Plate on a plasma table lies on the edges of 56 replaceable strips, and this one serves the near half of a row. It drops into 3.8 mm slots in two upright 2 mm sheets, 710 mm apart across the table, the inner slot 62 mm further back. The slot floors are 80 mm below the plate and the sheets' tops 42 mm below. A flat ledge 90 mm below the plate supports it 215 mm from the inner sheet. A bent plate can put 600 N on one strip. The torch burns it, and cutting current returns through it. It must lift out by hand but not slide lengthwise. There is room for 40 mm beyond either sheet. Yearly: 1120, plus spares.

This is a consumable, so it is a plain strip of 3 mm hot-rolled mild steel, 784 x 90 mm, laser cut. It stays unpainted, since paint would burn and would block the current.

At 90 mm high it stands on the ledge. Two notches in the lower edge, 5 mm wide and 10 mm deep, sit on the slot floors and straddle the sheets, so a dragged plate cannot push it along. With 600 N in the middle of the 495 mm span the stress is 18 N/mm² when new, and about 60 when it has burnt down to 50 mm.

The strip is rolled to a 6 m radius. Its middle stands about 11 mm off the line between the slots, which helps it to stay upright. The upper outer corner is cut off by 15 mm.

The model, in CadQuery:

```python
"""Slat, lying on its side: x runs inward from its outer end, the upper edge faces -y and the notched lower edge +y. The combs are the two slotted sheets."""

import math
import cadquery as cq

SLAT_H = 90
SLAT_T = 3
SLAT_L = 784
SLAT_R = 6000
SLAT_CORNER = 15
SLAT_BOW = 62
SLAT_OVERHANG = 38
SLAT_NOTCH = (5, 10)
COMB_INNER = 40
COMB_OUTER = 750
SLAT_ARC = 2 * math.asin(math.hypot(COMB_OUTER - COMB_INNER, SLAT_BOW) / 2 / SLAT_R)  # from comb to comb
SLAT_NOTCHES = (SLAT_OVERHANG, SLAT_OVERHANG + SLAT_ARC * SLAT_R)  # along the slat from its outer end
hand = -1


def bow_point(along, offset):
    """Point in the XZ plane, along the bow and offset outward from its middle line."""
    angle = along / SLAT_R
    radius = SLAT_R + offset
    return (radius * math.sin(angle), SLAT_R - radius * math.cos(angle))


width, depth = SLAT_NOTCH
slat = (
    cq.Workplane("XZ")
    .moveTo(*bow_point(0, SLAT_T / 2))
    .threePointArc(bow_point(SLAT_L / 2, SLAT_T / 2), bow_point(SLAT_L, SLAT_T / 2))
    .lineTo(*bow_point(SLAT_L, -SLAT_T / 2))
    .threePointArc(bow_point(SLAT_L / 2, -SLAT_T / 2), bow_point(0, -SLAT_T / 2))
    .close()
    .extrude(SLAT_H / 2, both=True)
)

# the outer corner is cut
corner = (
    cq.Workplane("XY")
    .center(0, hand * SLAT_H / 2)
    .polygon(4, 2 * SLAT_CORNER)
    .extrude(SLAT_T, both=True)
)
slat = slat.cut(corner)

for along in SLAT_NOTCHES:
    notch = (
        cq.Workplane("XY")
        .box(width, 2 * depth, 2 * SLAT_T)
        .translate((0, -hand * SLAT_H / 2, 0))
        .rotate((0, 0, SLAT_R), (0, 1, SLAT_R), -math.degrees(along / SLAT_R))
    )
    slat = slat.cut(notch)

result = slat
```
